We need the floor that carries a research robot's electronics and payload. It lies on four rails, 25 mm wide, that form a 280 mm square; each has a slot for nuts along its middle. From the square's centre, each side is free from 79 mm on its left to 93 mm on its right, and corner lids stand beyond. Each side carries a 0.8 kg controller rack with two M4 nuts at (-12, 104) and (-27, 104), x along the side and y outward. Four payload posts stand 78 mm from the centre, on the axes, and bring 50 N. Two circuit boards need standoffs at (±63.5, 5.5), (±63.5, -63.5), (±30.5, 17.5) and (±30.5, 58.5). A tray with a 0.7 kg battery hangs from (±45, ±48). Motor cables must pass down near each corner, and a flat bundle of cables, 23 mm wide, crosses the side at +y, centred on x = 25. Two a year.

The rails already give a flat seat on all sides, so a plain sheet is enough: 5052, 2 mm thick, laser-cut with every hole in one pass. As a check I put payload and battery, about 60 N, in mid-span between the rails, 230 mm apart. That gives 60 × 230 / 4 = 3450 N mm. With only half the 280 mm width counted, the stress is 37 MPa, far below yield.

The outline is a cross that stops 1 mm short of the corner lids. Two M4 screws a side go into slot nuts, 55 mm either side of the middle.

Four slots of 39 × 17 mm let the motor cables down and take grommets. Seven 36 mm square openings under the racks save about 48 g. The eighth place stays closed, because the cable bundle lies there; two small slots beside it take a cable tie. Standoffs and tray nuts are pressed into the sheet, so the boards and battery come off with one tool.

The model, in FreeCAD:

```python
"""Deck. Lies on the rails, between the corner lids."""

import FreeCAD as App
import Part
from FreeCAD import Vector
from math import cos, radians, sin

CLEAR = {2: 2.4, 2.5: 2.9, 3: 3.4, 4: 4.5, 5: 5.5}


def polar(r, angle):
    return r * cos(radians(angle)), r * sin(radians(angle))


def ring_of(d, count, first=0):
    return [polar(d / 2, first + 360 * k / count) for k in range(count)]


def corners(x, y):
    return [(x, y), (-x, y), (-x, -y), (x, -y)]


FRAME_HALF = 140
RAIL_W = 25
RAIL_ENDS = (-79, 93)
RAIL_Y = FRAME_HALF - RAIL_W / 2
DECK_T = 2
DECK_SCREWS = [(-55, RAIL_Y), (55, RAIL_Y)]
DECK_CUTS, DECK_CUT, CUT_R = [(25, 114), (-58, 96)], 36, 5  # lightening under the controllers
LOOM_AT, LOOM, TIE_SLOT = (25, 104), (23, 4.2), (3, 7)  # the cable bundle is tied flat to the deck under the rack at +y
POSTS = ring_of(156, 4)
DECK_WINDOW = (39, 17)
DECK_WINDOW_AT = (50, 79)
POWER_BOARD, POWER_AT = (136, 78), (0, -29)
CONTROL_BOARD, CONTROL_AT = (70, 50), (0, 38)
BOARD_INSET = 4.5
STANDOFF_D = 4.2
CLINCH_D = 5.4
TRAY_SCREWS = corners(45, 48)
RACK_SCREWS = [(-12, 104), (-27, 104)]  # from under the deck, so that a loaded rack comes off whole


def board_holes(size):
    return corners(size[0] / 2 - BOARD_INSET, size[1] / 2 - BOARD_INSET)


STANDOFFS = [(at[0] + x, at[1] + y) for size, at in ((POWER_BOARD, POWER_AT), (CONTROL_BOARD, CONTROL_AT)) for x, y in board_holes(size)]

ORIGIN, Z = Vector(0, 0, 0), Vector(0, 0, 1)
CUT_Z, CUT_H = -1, DECK_T + 2  # cutters stand out 1 mm on both sides


def round_verticals(shape, r):
    edges = [e for e in shape.Edges if e.BoundBox.ZLength > 1]
    return shape.makeFillet(r, edges)


def hole(d):
    return Part.makeCylinder(d / 2, CUT_H, Vector(0, 0, CUT_Z))


def rounded_square(size, r):
    return round_verticals(Part.makeBox(size, size, CUT_H, Vector(-size / 2, -size / 2, CUT_Z)), r)


def slot(length, width):
    r = width / 2
    c = length / 2 - r
    a, b = Vector(-c, -r, CUT_Z), Vector(c, -r, CUT_Z)
    d, e = Vector(c, r, CUT_Z), Vector(-c, r, CUT_Z)
    outline = Part.Wire([
        Part.LineSegment(a, b).toShape(),
        Part.Arc(b, Vector(c + r, 0, CUT_Z), d).toShape(),
        Part.LineSegment(d, e).toShape(),
        Part.Arc(e, Vector(-c - r, 0, CUT_Z), a).toShape(),
    ])
    return Part.Face(outline).extrude(Vector(0, 0, CUT_H))


def put(shape, at, angle=0):
    """Move to a spot, then turn about the middle of the deck."""
    return shape.translated(Vector(at[0], at[1], 0)).rotated(ORIGIN, Z, angle)


# one side of the outline, repeated by quarter turns
low, high = RAIL_ENDS[0] + 1, RAIL_ENDS[1] - 1
side = [(high, FRAME_HALF), (low, FRAME_HALF), (low, high)]
points = []
for _ in range(4):
    points += [Vector(x, y, 0) for x, y in side]
    side = [(-y, x) for x, y in side]
plan = Part.Face(Part.makePolygon(points + points[:1]))
deck = round_verticals(plan.extrude(Vector(0, 0, DECK_T)), 3)

screw = hole(CLEAR[4])
window = slot(*DECK_WINDOW)
lightening = rounded_square(DECK_CUT, CUT_R)
cuts = []
for angle in (0, 90, 180, 270):
    cuts += [put(screw, at, angle) for at in DECK_SCREWS + RACK_SCREWS]
    cuts.append(put(window, DECK_WINDOW_AT, angle))
    cuts.append(put(lightening, DECK_CUTS[1], angle))
for angle in (90, 180, 270):
    cuts.append(put(lightening, DECK_CUTS[0], angle))

tie_slot = slot(*TIE_SLOT[::-1]).rotated(ORIGIN, Z, 90)
for s in (-1, 1):
    cuts.append(put(tie_slot, (LOOM_AT[0] + s * (LOOM[0] + TIE_SLOT[0]) / 2, LOOM_AT[1])))

for spots, d in ((STANDOFFS, STANDOFF_D), (TRAY_SCREWS, CLINCH_D), (POSTS, CLEAR[4])):
    cuts += [put(hole(d), at) for at in spots]

result = deck.cut(cuts)
Part.show(result)
```
